- Lower of two plates that clamp the six arms of a camera drone at its centre.
- Datum: the aircraft's vertical axis.
- Arms: 10 mm square tubes at 30°, 90° and so on every 60°, each with M3 bolts at radius 40 and 74 mm. Bolts enter from below with 7 mm washers. At 30°, 150°, 210° and 330° the outer bolt comes from above into a hanging post.
- Three spacer blocks at 60°, 180° and 300°: two M3 bolts each, 66.5 mm out and 6.5 mm either side of the centre line.
- Four M3 cap screws sit under the upper plate on a 45 mm square. Their heads must be reached from below.
- Two 6.8 mm battery wires pass at 60°, at radius 41 and 55 mm. Thin leads pass 57 mm out at 0° and 180°.
- A dome surrounds the plate, its inner flats 78.5 mm from the axis.
- A hard landing loads an inner arm bolt with 450 N.
- Outdoor use; 200 a year.

The plate has to hold many bolts in the right places, weigh little and let wires through. I rout it from 2 mm phenolic laminate, which is cheap, light and doesn't conduct beside the battery wires.

The outline is a hexagon, 72 mm from axis to flat, so it stays 6.5 mm inside the dome. Its corners point along the arms, which puts material outside the bolts at 74 mm. The corners are rounded to 10 mm.

Six 24 mm windows sit between the arms at radius 49 mm. They span 37 to 61 mm, so both battery wires fit through the one at 60°, and the thin leads use those at 0° and 180°. A 46 mm hole opens the centre.

Bolt holes are 3.3 mm. The four holes on the 45 mm square are 6 mm, to pass an M3 head and its key. Under a washer, 450 N on 30 mm² gives 15 MPa, which laminate carries easily.

The part in OpenSCAD (millimetres):

```openscad
// Lower hub plate.

$fn = 96;

M3_CLEAR = 3.3;
PLATE = 2; // thickness of the laminate
ARM_ANGLES = [30, 90, 150, 210, 270, 330];
HUB_BOLTS = [40, 74];
ACCESS_D = 6; // lets an M3 head and its key through
HUB_APOTHEM = 72;
HUB_CORNER = 10;
HUB_WINDOW_R = 49;
HUB_WINDOW_D = 24;
HUB_EYE_D = 46;
DOME_BLOCK_ANGLES = [60, 180, 300];
DOME_BOLT_R = 66.5;
DOME_BOLT_Y = 6.5;
STACK = 45;
STACK_XY = [for (x = [-1, 1], y = [-1, 1]) [x * STACK / 2, y * STACK / 2]];
DECK_POST_ANGLES = [30, 150, 210, 330];

function polar(r, angle) = [r * cos(angle), r * sin(angle)];

POST_XY = [for (a = DECK_POST_ANGLES) polar(HUB_BOLTS[1], a)];
ARM_BOLT_XY = [
    for (r = HUB_BOLTS, a = ARM_ANGLES)
        if (r != HUB_BOLTS[1] || len(search(a, DECK_POST_ANGLES)) == 0)
            polar(r, a)
];
bolt_hole = M3_CLEAR;
stack_hole = ACCESS_D;

module holes(points, d) {
    for (p = points)
        translate(p) circle(d = d);
}

module outline() {
    offset(r = HUB_CORNER)
        rotate(30)
            circle(r = (HUB_APOTHEM - HUB_CORNER) / cos(30), $fn = 6);
}

module plate() {
    linear_extrude(PLATE)
        difference() {
            outline();
            circle(d = HUB_EYE_D);
            for (a = [0:60:300])
                rotate(a) translate([HUB_WINDOW_R, 0]) circle(d = HUB_WINDOW_D);
            holes(ARM_BOLT_XY, bolt_hole);
            for (a = DOME_BLOCK_ANGLES)
                rotate(a)
                    holes([for (y = [-DOME_BOLT_Y, DOME_BOLT_Y]) [DOME_BOLT_R, y]], bolt_hole);
            holes(POST_XY, M3_CLEAR);
            holes(STACK_XY, stack_hole);
        }
}

plate();
```
